A black glass pane, 272 x 222 x 3 mm with 2 mm corner radii, forms the table of a UV light box. Wet gels up to 230 x 180 mm are slid onto it by hand and bring up to 30 ml of buffer. Design the surround that keeps this liquid on the glass.

Glass and surround both lie on a 1 mm soft silicone bed on a level steel lid. Flowable silicone will be poured between them, up to the glass's upper face, so leave it a joint that also takes up the tolerance of the cut glass. Measured from the pane's centre, the lid is flat for 172 mm to either side, 123 mm to the rear and 130 mm to the front.

The surround is touched by gels and fingers, and wiped with water and 70% ethanol. 250 a year.

With the largest gel on the glass, liquid can only stand round it. A rim 2 mm above the glass holds (274 x 224 - 230 x 180) x 2 = 40 ml. At 1 mm it would hold 20 ml, too little. Higher than needed would only hinder sliding the gel on.

So the frame is 5 mm thick: 3 mm beside the glass and 2 mm above it. A 1 mm joint all round gives the silicone room and takes up the glass's tolerance.

The bars are 7 mm wide, which makes the frame 288 x 238 mm, inside the lid's flat. That width gives the silicone bed a face to hold, so no screws pierce the wet area.

Stainless 304 stands water and ethanol without a coat that could chip. The frame is one flat laser-cut piece, tumbled so that its edges do not cut gels or gloves.

CAD program (build123d, mm):

```python
"""Pane frame. It stands above the pane as a rim that holds back 120 ml on the bare glass, 40 ml round the largest gel."""

from build123d import *

glass = (272, 222)
glass_r = 2
glass_t = 3
pane_frame = (288, 238)
pane_joint = 1
spill_rim = 2


def rounded(corners, inset=0):
    """A polygon of (x, y, corner radius)."""
    with BuildSketch() as shape:
        Polygon(*[c[:2] for c in corners], align=None)
        for x, y, *radius in corners:
            if any(radius):
                fillet(shape.vertices().sort_by_distance((x, y, 0))[0], radius[0])
        if inset:
            offset(amount=-inset, kind=Kind.INTERSECTION)
    return shape.sketch


def pane_seat():
    return rounded([(x * glass[0] / 2, y * glass[1] / 2, glass_r) for x, y in ((-1, -1), (1, -1), (1, 1), (-1, 1))], -pane_joint)


with BuildPart() as frame:
    with BuildSketch():
        RectangleRounded(*pane_frame, 3)
        add(pane_seat(), mode=Mode.SUBTRACT)
    extrude(amount=glass_t + spill_rim)

result = frame.part
```
